We need 1,800 small planet gears a year, nine for each prosthetic hand, all alike. Three work in each of three stages, between a steel sun of 18 teeth and a steel ring of 48, module 0.4, pressure angle 20°.

Every gear turns on a 2.5 mm steel dowel, 6.6 mm from the stage's axis, which stands 2.5 mm out of its carrier. The gap between the carrier and the next part is 2.7 mm.

In the first stage the gear spins on its dowel at about 5,700 rpm. In the last it is slow, but the dowel pushes it with up to 43 N when the hand is forced open. The housing is closed and greased, and there is no room for a separate bearing.

Sun and ring leave one tooth count: (48 − 18) / 2 = 15. The tip circle is 6.8 mm.

With no room for a bearing, the gear must be its own bush. Brass runs well on a steel dowel and against steel teeth, and it cuts quickly, which counts at 1,800 a year. The blanks are turned and the teeth hobbed.

The bore is 2.53 mm, a 0.03 mm running fit. Over the 2.1 mm between its chamfers, 43 N gives 43 / (2.5 × 2.1) = 8 MPa, which greased brass carries easily. Between bore and tooth root 1.2 mm of metal remains.

The gear is 2.5 mm wide, as long as the dowel stands out, and keeps 0.2 mm of axial play. Chamfers of 0.2 mm on bore and teeth help when the stage is stacked by hand.

The model, in build123d:

```python
"""Planet gear."""

from math import acos, cos, degrees, radians, sin, tan
from build123d import *

def polar(radius, lean):
    return Vector(radius * sin(radians(lean)), radius * cos(radians(lean)))


END_PLAY = 0.1
DOWEL_FREE = 0.03
PRESSURE_ANGLE, BACKLASH = 20, 0.06
STAGE_M = 0.4
PLANET_Z = 15
GEAR_W = 2.5
PLANET_PIN_D = 2.5
GEAR_LEAD_IN = 0.2


def half_section(*corners):
    """The section of a turned piece through (diameter, z) corners; a third figure is the corner's chamfer."""
    points, cut = [Vector(corner[0] / 2, 0, corner[1]) for corner in corners], []
    for before, here, after, corner in zip(points[-1:] + points, points, points[1:] + points[:1], corners):
        cut += [here + (other - here).normalized() * corner[2] for other in (before, after)] if len(corner) > 2 else [here]
    return Face(Wire.make_polygon(cut))


def teeth(module, count, shift=0.0, backlash=BACKLASH, addendum=None, dedendum=None):
    """An involute gear with a tooth on +X."""
    pitch_r = module * count / 2
    base_r = pitch_r * cos(radians(PRESSURE_ANGLE))
    tip_r = pitch_r + (addendum or module * (1 + shift))
    root_r = pitch_r - (dedendum or module * (1.25 - shift))
    involute = lambda r: degrees(tan(acos(base_r / r)) - acos(base_r / r))
    at_base = 90 / count + degrees((shift * module * tan(radians(PRESSURE_ANGLE)) - backlash / 2) / pitch_r) + involute(pitch_r)
    start_r, edges = max(base_r, root_r), []
    for k in range(count):
        middle = 90 - 360 * k / count
        flank = lambda r, hand, middle=middle: polar(r, middle + hand * (at_base - involute(max(r, base_r))))
        for hand in (1, -1):
            edges.append(Edge.make_three_point_arc(*(flank(r, hand) for r in (start_r, 0.6 * start_r + 0.4 * tip_r, tip_r))))
            if root_r < base_r:
                edges.append(Edge.make_line(flank(root_r, hand), flank(base_r, hand)))
        edges.append(Edge.make_three_point_arc(flank(tip_r, 1), polar(tip_r, middle), flank(tip_r, -1)))
        edges.append(Edge.make_three_point_arc(flank(root_r, -1), polar(root_r, middle - 180 / count), flank(root_r, 1, middle - 360 / count)))
    return Face(Wire(edges))


def tip_diameter(module, count, shift=0.0):
    return module * (count + 2 + 2 * shift)


count = PLANET_Z
bore = PLANET_PIN_D + DOWEL_FREE

with BuildPart() as part:
    extrude(teeth(STAGE_M, count), GEAR_W, dir=(0, 0, 1))
    clear, edge = tip_diameter(STAGE_M, count) + 2 * END_PLAY, GEAR_LEAD_IN + END_PLAY
    revolve(half_section((bore, 0, GEAR_LEAD_IN), (clear, 0, edge), (clear, GEAR_W, edge), (bore, GEAR_W, GEAR_LEAD_IN)), Axis.Z, mode=Mode.INTERSECT)

result = part.part
```
